- Joins a gearbox shaft to a pulley through an elastic spider. 200 a year.
- Datum: the spider's middle plane. The spider has six teeth, 5 thick and 10 wide, a centre just under 16 across, and 29.6 outside. Three claws of the pulley fill every second gap; their roots are 6 from the datum.
- Shaft: 11 mm, with a 4 mm key to DIN 6885.
- Torque 18 Nm peak, both ways; 12.5 Nm without a pause; up to 1,400 rpm.
- Room: 35 mm across, and up to 30 mm from the datum on the shaft's side.
- Must be locked on the shaft without play after the gearbox is in place, through a window at the side.

The hub has to lock from the side, so it is slit on one side and drawn together by an M4 screw across the slit. The screw lies 9.5 mm from the axis, which leaves about 2 mm of wall to the 11 mm bore. The key backs up the grip: alone it would press the keyway with 18,000 / 6.25 = 2,880 N, about 110 MPa over 17.5 mm of length. 7075-T6 has ample margin for that and for the clamp screw's thread.

The body is 30 mm across and 18 long, and ends 24 mm from the spider's middle. Three claws, 10.5 long, stand between those of the pulley and leave 5 mm on each side for the spider's teeth.

It is turned and reamed, the keyway is broached, and claws, screw seat and slit are milled. The 1 mm slit lies opposite the keyway and comes out between two claws, so it weakens neither.

The model, in FreeCAD:

```python
"""Clamp hub. The claws stand on z = 0, and the spider's middle plane lies at z = 6; a claw and the keyway lie on +x, the slit opposite, and the screw's head toward -y."""

from math import asin, cos, radians, sin

import FreeCAD as App
import Part
from FreeCAD import Vector

CLEAR = {3: 3.4, 4: 4.5, 5: 5.5, 6: 6.6}
CBORE = {4: 7.5, 5: 9, 6: 11}
BREAK = 0.5
CLAWS, CLAW_D, CLAW_BORE, CLAW_L, CLAW_R = 3, 29.6, 16, 10.5, 0.5
SPIDER_TOOTH = 5
HUB_D, HUB_L, HUB_BORE = 30, 18, 11
HUB_GROOVE_AT, HUB_GROOVE_W, HUB_GROOVE_DEEP = 3.5, 1.3, 0.5  # from the claws' roots
KEYWAY_W, KEYWAY_TO = 4, 7.3  # DIN 6885
SLIT_W, HUB_SCREW_X, HUB_SCREW_SEAT = 1, 9.5, 3.5
Z = Vector(0, 0, 1)


def blind(d, depth):
    """A hole's cylinder, from the screw's seat toward +y."""
    return Part.makeCylinder(d / 2, depth, HUB_SCREW, Vector(0, 1, 0))


def turned(*outline):
    """A half section of (radius, height) points, revolved about z."""
    points = [Vector(r, 0, z) for r, z in outline]
    return Part.Face(Part.makePolygon(points + points[:1])).revolve(Vector(), Z, 360)


def claw():
    """One claw, centred on x; its flanks lie on two teeth of the spider."""
    half = radians(90 / CLAWS)

    def corner(r, side):
        """The point at a radius on the flank of a side."""
        a = half - asin(SPIDER_TOOTH / 2 / r)
        return Vector(r * cos(a), side * r * sin(a), 0)

    inner, outer = CLAW_BORE / 2, CLAW_D / 2
    a, b = corner(inner, -1), corner(inner, 1)
    c, d = corner(outer, 1), corner(outer, -1)
    section = Part.Wire([
        Part.Arc(a, Vector(inner, 0, 0), b).toShape(),
        Part.LineSegment(b, c).toShape(),
        Part.Arc(c, Vector(outer, 0, 0), d).toShape(),
        Part.LineSegment(d, a).toShape(),
    ])
    solid = Part.Face(section).extrude(Vector(0, 0, CLAW_L))
    edges = [e for e in solid.Edges if e.BoundBox.ZLength > CLAW_L / 2 and e.CenterOfMass.x < inner]
    return solid.makeFillet(CLAW_R, edges)


HUB_SCREW = Vector(-HUB_SCREW_X, -HUB_SCREW_SEAT, -HUB_L / 2)

hub = turned((HUB_BORE / 2, 0), (CLAW_D / 2, 0), (HUB_D / 2, (CLAW_D - HUB_D) / 2), (HUB_D / 2, BREAK - HUB_L), (HUB_D / 2 - BREAK, -HUB_L),
             (HUB_BORE / 2 + BREAK, -HUB_L), (HUB_BORE / 2, BREAK - HUB_L))

groove_low, groove_high = -HUB_GROOVE_AT - HUB_GROOVE_W / 2, -HUB_GROOVE_AT + HUB_GROOVE_W / 2
hub = hub.cut(turned((HUB_D / 2 - HUB_GROOVE_DEEP, groove_low), (HUB_D / 2 + HUB_GROOVE_DEEP, groove_low),
                     (HUB_D / 2 + HUB_GROOVE_DEEP, groove_high), (HUB_D / 2 - HUB_GROOVE_DEEP, groove_high)))

hub = hub.multiFuse([claw().rotated(Vector(), Z, i * 360 / CLAWS) for i in range(CLAWS)]).removeSplitter()

keyway = Part.makeBox(KEYWAY_TO, KEYWAY_W, HUB_L, Vector(0, -KEYWAY_W / 2, -HUB_L))
slit = Part.makeBox(HUB_D, SLIT_W, HUB_L, Vector(-HUB_D, -SLIT_W / 2, -HUB_L))
hub = hub.cut(keyway).cut(slit).removeSplitter()

hub = hub.cut(blind(CLEAR[4], HUB_SCREW_SEAT))
hub = hub.cut(Part.makeCylinder(CBORE[4] / 2, HUB_D, HUB_SCREW, Vector(0, -1, 0)))
hub = hub.cut(blind(4, HUB_D))

result = hub.removeSplitter()
Part.show(result)
```
